The platform under a rider's shoe turns on a fixed spindle. Distances run outward from the crank's face.

- Bearings: 21 mm outside at 11 to 16 mm, put in from the crank side; 16 mm outside at 76 to 81 mm, put in from the outer end. Each is 5 mm wide and needs a shoulder on its inner side.
- Spanner flats on the spindle end at 8.5 mm.
- End cap: seats at 98 mm with a 16.4 mm plug. Two legs, 5.2 mm wide, at top and bottom, have barbs that catch 9 mm inside that face.
- Reflectors front and rear, 60 x 14 mm, each on two 4 mm split pegs 40 mm apart. The pegs grip a 3 mm wall.
- Load: 1,000 N from the foot, on either face.
- Wet shoes, mud, frost.
- 100,000 a year; one body fits left and right.

So many seats and snaps in one piece, at 100,000 a year, call for injection moulding. Polypropylene with 30 % glass resists water and stays stiff.

The body is an open frame, 84 mm wide, 85 mm long and 26 mm high, round a central hub. Walls of 3 to 3.5 mm and 1 degree of draft suit the mould, and the openings let mud fall through. Seven shallow grooves across each edge, on both faces, give the shoe grip.

The bearing seats are 0.08 mm tight, and steps of about 1 mm form the shoulders. With the load in the middle, the outer bearing takes 615 N, or 615 / (16 x 5) = 7.7 MPa on its seat. Whether moulded seats keep their grip for years must be tested.

Windows 5.8 mm wide catch the cap's barbs. Each reflector lies in a recess 0.6 mm deep, which leaves 2.9 mm of wall for its pegs.

CAD program (CadQuery, mm):

```python
"""Pedal body."""

from math import radians, tan
import cadquery as cq

PEDAL_W, PEDAL_H, PEDAL_IN, PEDAL_OUT, PEDAL_WALL, BEARING_IN, BEARING_OUT = 84, 26, 9, 98, 3, 11, 76
REFLECTOR, REFLECTOR_PEG, REFLECTOR_PEGS = (60, 14, 4), 4, 20


def drafted(x0, x1, z0, z1, r, taper):
    """A rounded block from the middle plane out to one face of the pedal, narrowing by the taper angle."""
    depth = PEDAL_H / 2
    inset = depth * tan(radians(taper))
    x, z, w, h = (x0 + x1) / 2, (z0 + z1) / 2, x1 - x0, z1 - z0
    start = cq.Sketch().rect(w, h).vertices().fillet(r)
    end = cq.Sketch().rect(w - 2 * inset, h - 2 * inset).vertices().fillet(r - inset)
    return (
        cq.Workplane("XZ")
        .placeSketch(start.moved(cq.Location((x, z, 0))), end.moved(cq.Location((x, z, depth))))
        .loft()
    )


def turned(profile):
    """Revolves corners (r, z) about z."""
    return cq.Workplane("XZ").polyline(profile).close().revolve(360, (0, 0), (0, 1))


INNER_BORE = [(10.46, PEDAL_IN), (10.46, BEARING_IN + 5), (9.5, BEARING_IN + 5), (7, BEARING_OUT)]
OUTER_BORE = [(7.96, BEARING_OUT), (7.96, BEARING_OUT + 5), (8.3, PEDAL_OUT)]
PEDAL_MIDDLE, REFLECTOR_X = (PEDAL_IN + PEDAL_OUT) / 2, PEDAL_W / 2 - 0.6
CAP_BARB = 9
CAP_LEG = 11.5
CAP_LEG_W = 5.2

half, inner, outer = PEDAL_W / 2, PEDAL_IN + 3, PEDAL_OUT - 1

piece = drafted(-half, half, inner, outer, 5, 1)
for side in (1, -1):
    for a, b in ((5, 25), (25 + PEDAL_WALL, half - PEDAL_WALL - 0.5)):
        x0, x1 = sorted((side * a, side * b))
        piece = piece.cut(drafted(x0, x1, inner + PEDAL_WALL, outer - PEDAL_WALL, 2, -1))
piece = piece.mirror("XZ", union=True)

piece = (
    piece
    .cut(cq.Workplane(origin=(0, 0, PEDAL_MIDDLE)).box(12, 2 * PEDAL_H, outer - inner - 2 * PEDAL_WALL))
    .union(turned([(0, PEDAL_IN), (13.5, PEDAL_IN), (13.5, inner + 5), (12.3, inner + 8), (10, BEARING_OUT - 3), (11, BEARING_OUT), (11.2, PEDAL_OUT), (0, PEDAL_OUT)]))
    .cut(turned([(0, PEDAL_IN), *INNER_BORE, *OUTER_BORE, (0, PEDAL_OUT)]))
    .cut(
        cq.Workplane(origin=(0, 0, PEDAL_OUT - CAP_LEG))
        .box(CAP_LEG_W + 0.6, PEDAL_H, CAP_LEG - CAP_BARB + 0.2, centered=(True, True, False))
    )
)

for side in (1, -1):
    grips = (
        cq.Workplane("YZ", origin=(side * 34, 0, PEDAL_MIDDLE))
        .rarray(PEDAL_H + 2, 10, 2, 7)
        .circle(2.6)
        .extrude(11, both=True)
    )
    recess = (
        cq.Workplane(origin=(side * (REFLECTOR_X + 2), 0, PEDAL_MIDDLE))
        .box(4, REFLECTOR[1] + 0.4, REFLECTOR[0] + 0.4)
    )
    pegs = (
        cq.Workplane("YZ", origin=(side * half, 0, PEDAL_MIDDLE))
        .pushPoints([(0, -REFLECTOR_PEGS), (0, REFLECTOR_PEGS)])
        .circle((REFLECTOR_PEG + 0.4) / 2)
        .extrude(-side * 6)
    )
    piece = piece.cut(grips).cut(recess).cut(pegs)

result = piece
```
